Please close the underside of a small motor box that travels on a robot's carriage. The box is a tube 86 wide and 74 deep with 3 mm walls. Measured from the middle of its front edge, its M3 screw ports are at x ±38.5, y 4.5 and 69.5. The front is shut by a housing whose rear face is at y 0.

A 57 mm stepper stands inside, centred near y 39, with its end 1 mm above the lid. It runs warm and needs air from below. Fingers must not get in, and nothing may stick up into the box. The lid carries no load but shakes with the carriage; it comes off for service with a hex key. 300 a year.

With 1 mm under the motor the lid has to be flat, so it is a plain 2 mm sheet of 5052, cut by laser with no folds. It is tumbled to take off the sharp edges and anodised.

Six slots of 50 x 4 mm lie under the motor, 10 mm apart. Together they open about 1,180 mm², and 4 mm is too narrow for a finger. The 6 mm bridges between them keep the sheet stiff.

On their own these slots would not do, because the motor chokes them. Its end covers them at 1 mm, so air gets past only round its rim, 4 x 57 x 1 = 228 mm², and through some 90 mm² of slot that its notched corners leave open: about 320 mm² in all. So two more slots of 50 x 4 mm lie beside the motor, at x ±34 and from y 12 to 62. They open about 390 mm² straight into the space between the motor and the box's side walls, which makes about 710 mm² for the air. A bridge of 5 mm parts each of them from the next slot.

The outline follows the box, with 2 mm corners. Its front edge stays 0.3 mm clear of the housing, so the lid seats on the box and not against its neighbour. Four M3 button screws go straight up into the box's ports.

The part in FreeCAD (millimetres):

```python
"""Motor box lid."""

import FreeCAD as App
import Part
from FreeCAD import Vector

BOTH = (-1, 1)
CLEARANCE = {2: 2.4, 3: 3.4, 4: 4.5, 5: 5.5, 6: 6.6, 8: 9}
SHEET_T = 2
HOUSING_W = 86
BOX_D = 74
BOX_PORTS = [(s * 38.5, y) for s in BOTH for y in (4.5, BOX_D - 4.5)]


def slot(x, y, length, width):
    """A slot along y, centred at x, y, through the sheet."""
    r = width / 2
    y0, y1 = y - length / 2 + r, y + length / 2 - r
    a, b = Vector(x + r, y0, 0), Vector(x + r, y1, 0)
    c, d = Vector(x - r, y1, 0), Vector(x - r, y0, 0)
    outline = Part.Wire([
        Part.LineSegment(a, b).toShape(),
        Part.Arc(b, Vector(x, y1 + r, 0), c).toShape(),
        Part.LineSegment(c, d).toShape(),
        Part.Arc(d, Vector(x, y0 - r, 0), a).toShape(),
    ])
    return Part.Face(outline).extrude(Vector(0, 0, SHEET_T))


lid = Part.makeBox(HOUSING_W, BOX_D - 0.3, SHEET_T, Vector(-HOUSING_W / 2, 0.3, 0))
corners = [e for e in lid.Edges if e.BoundBox.ZLength > SHEET_T / 2]
lid = lid.makeFillet(2, corners)

cuts = [slot(x, BOX_D / 2, 50, 4) for x in (-25, -15, -5, 5, 15, 25)]
cuts += [slot(x, BOX_D / 2, 50, 4) for x in (-34, 34)]  # beside the motor, which covers the others
cuts += [Part.makeCylinder(CLEARANCE[3] / 2, SHEET_T, Vector(x, y, 0)) for x, y in BOX_PORTS]
lid = lid.cut(cuts)

result = lid
Part.show(result)
```
